The lower ball bearing of a turbomolecular pump must not touch metal with its outer ring. Two identical parts, one at each end, centre it, stop it from turning and take up vibration and knocks.

- Bearing: 22 mm outside, 7 mm wide. Its inner ring is 12.5 mm across and spins at 60,000 rpm.
- Housing: bore 25 mm, with end stops 10 mm apart. The bearing sits midway, 1.5 mm from each stop.
- Upper stop: a web with a 17 mm hole. Lower stop: a washer, 18 mm inside.

The rotor pulls the bearing upward all the time, by an estimated 38 N cold and 68 N hot. Oil must pass freely through the bearing's middle. Surroundings: diester oil, 4 mbar, up to 70 °C, for months without a stop. The parts are pushed in from below together with the bearing. We need 3,000 a year.

Each damper is an L-shaped ring: a sleeve round the bearing and a lip over its end face, so one shape works both across and along the axis. I mould it in FKM of 60 Shore A, which withstands the diester oil at 70 °C.

- **Squeeze.** Sleeve and lip are both 1.8 mm thick and fill gaps of 1.5 mm. That is 17%, enough to grip the outer ring and stop it from turning. Equal thickness also lets the rubber cure evenly.
- **Lip.** Its 18 mm bore keeps it on the outer ring and leaves the middle open for oil. Hot, the rotor's pull adds at most 68 / (π/4 × (22² − 18²)) = 0.54 MPa to the upper lip. The squeeze already presses it with about 0.17 × 4 = 0.7 MPa, at a modulus of some 4 MPa for this rubber, so it carries up to about 1.2 MPa.
- **Sleeve.** It covers 2 mm of the bearing's width. Between the two dampers 3 mm stay free, into which squeezed rubber can bulge.
- **Lead-in.** The 25.6 mm outside has chamfers of 0.6 mm, which narrow it to 24.4 mm, so it starts into the 25 mm bore without being cut.

The part in CadQuery (millimetres):

```python
"""Damper."""

import cadquery as cq

FINE_EDGE = 0.3
FOOT_H = 11
DAMPER_BORE = 25
DAMPER_SEAT = 27.5
DAMPER_TOP = 37.5
BALL_BEARING = (8, 22, 7)
DAMPER_H, DAMPER_LIP, DAMPER_SQUEEZE, DAMPER_LEAD_IN = 3.5, 18, 0.3, 0.6  # 60 Shore A, squeezed 17%
Z_MOTOR = FOOT_H
Z_BEARING = Z_MOTOR + (DAMPER_SEAT + DAMPER_TOP - BALL_BEARING[2]) / 2

d, race = DAMPER_BORE + 2 * DAMPER_SQUEEZE, BALL_BEARING[1]
floor = Z_BEARING - Z_MOTOR - DAMPER_SEAT

result = (
    cq.Workplane("XZ")
    .polyline([
        (DAMPER_LIP / 2, -DAMPER_SQUEEZE),
        (d / 2 - DAMPER_LEAD_IN, -DAMPER_SQUEEZE),
        (d / 2, -DAMPER_SQUEEZE + DAMPER_LEAD_IN),
        (d / 2, DAMPER_H - DAMPER_LEAD_IN),
        (d / 2 - DAMPER_LEAD_IN, DAMPER_H),
        (race / 2 + FINE_EDGE, DAMPER_H),
        (race / 2, DAMPER_H - FINE_EDGE),
        (race / 2, floor),
        (DAMPER_LIP / 2, floor),
    ])
    .close()
    .revolve(360, (0, 0, 0), (0, 1, 0))
)
```
